Needed: the crosswise wall under the deck of a pallet truck, where the body meets its two front legs. 100 a year. y is measured from the truck's middle, z from the floor.

1. Join the deck's underside at z 295 and the leg plates' inner faces at y ±630. Leg rails butt on its front at y 475 to 530 on both sides.
2. A lengthwise beam at y 55 to 70 pushes up on it with 6 kN.
3. Let through a 60 mm cylinder at y 0, z 200, and a 13 mm hose at y 18, z 268.
4. Carry a wire encoder on M6 screws at y 160 and 240, z 190, and a scanner on M6 through screws at y ±30, z 132.
5. Pass leads in 24 mm bushed holes at y 200, z 260 and at y ±580, z 215.
6. Stay 80 mm off the floor, and be light.

This is a flat wall with many openings, to be welded in at the top and both ends, so I laser-cut it from 10 mm S355 plate. It is 1,260 mm wide and runs from z 90 up to the deck.

The centre window is 120 wide and reaches from z 150 to 281, which leaves the hose 6 mm at the top. Two more windows, 340 and 170 mm long, take out nearly 5 kg. The centre window ends at y 60, so most of the beam's end meets whole plate.

The long window decides the strength. Below it a strip 45 mm high remains. It takes about 1.8 kN of shear over half the window, 170 mm, which bends it with some 90 MPa. The 40 mm corner radii ease the stress at the ends.

The encoder's holes are tapped in the plate. The scanner's are 6.6 mm clearance holes, since its screws come from behind.

The model, in CadQuery:

```python
"""Cross member."""

import cadquery as cq

SIDES = (-1, 1)  # right, left
FREE = {3: 3.4, 4: 4.5, 5: 5.5, 6: 6.6, 8: 9, 10: 11, 12: 13.5, 14: 15.5, 16: 17.5, 20: 22}  # ISO 273 clearance holes
EDGE_R = 0.3  # on large pieces that a hand can meet, cut edges and large openings are brushed round
RAIL_W = 160
RAIL_H = 55
HALF, BASE_LOW, DECK_TOP, PLATE = 635, 80, 305, 10
DECK_LOW = DECK_TOP - PLATE
LEG_IN = 475
LEG_T = 5
LEG_BACK = LEG_IN + RAIL_H
RAIL_Z = DECK_LOW - RAIL_W / 2
LEG_BOX_W = HALF - LEG_T - LEG_BACK
LEG_LEAD_Y = LEG_BACK + LEG_BOX_W / 2
SCAN_Z = 100
FORK_SCANNER_SCREWS = [(y, 32) for y in (-30, 30)]
WIRE_ENCODER = (60, 50, 60)
REACH_ENCODER_AT = (200, 190)
REACH_LEAD_AT = (200, 260)
UNIT_EAR = 10
REACH_PIN_Z = 200


def panel(u0, u1, v0, v1):
    return (
        cq.Workplane("YZ")
        .moveTo((u0 + u1) / 2, (v0 + v1) / 2)
        .rect(u1 - u0, v1 - v0)
        .extrude(PLATE)
    )


def window(u0, u1, v0, v1, r):
    return panel(u0, u1, v0, v1).edges("|X").fillet(r)


def moved(points, by):
    return [(u + by[0], v + by[1]) for u, v in points]


def ears(size):
    """Screw holes in the two ears of a cased unit: two, or four on a wide one."""
    rows = (0,) if size[1] < 100 else (UNIT_EAR * 1.5 - size[1] / 2, size[1] / 2 - UNIT_EAR * 1.5)
    return [(s * (size[0] / 2 + UNIT_EAR), y) for s in SIDES for y in rows]


def make_cross_member(edge_r=EDGE_R):
    part = panel(LEG_T - HALF, HALF - LEG_T, BASE_LOW + 10, DECK_LOW)
    part = part.cut(window(-60, 60, REACH_PIN_Z - 50, DECK_LOW - 14, 20))
    for y0, y1 in ((-450, -110), (280, 450)):
        part = part.cut(window(y0, y1, BASE_LOW + 55, DECK_LOW - 35, 40))

    # The screw and lead holes stay sharp, so they follow the rounding
    part = part.faces("<X or >X").edges().fillet(edge_r)
    for points, d in (
        (moved(ears(WIRE_ENCODER), REACH_ENCODER_AT), 6),
        ([REACH_LEAD_AT, *[(s * LEG_LEAD_Y, RAIL_Z) for s in SIDES]], 24),
        (moved(FORK_SCANNER_SCREWS, (0, SCAN_Z)), FREE[6]),
    ):
        part = part.cut(cq.Workplane("YZ").pushPoints(points).circle(d / 2).extrude(PLATE))
    return part


result = make_cross_member()
```
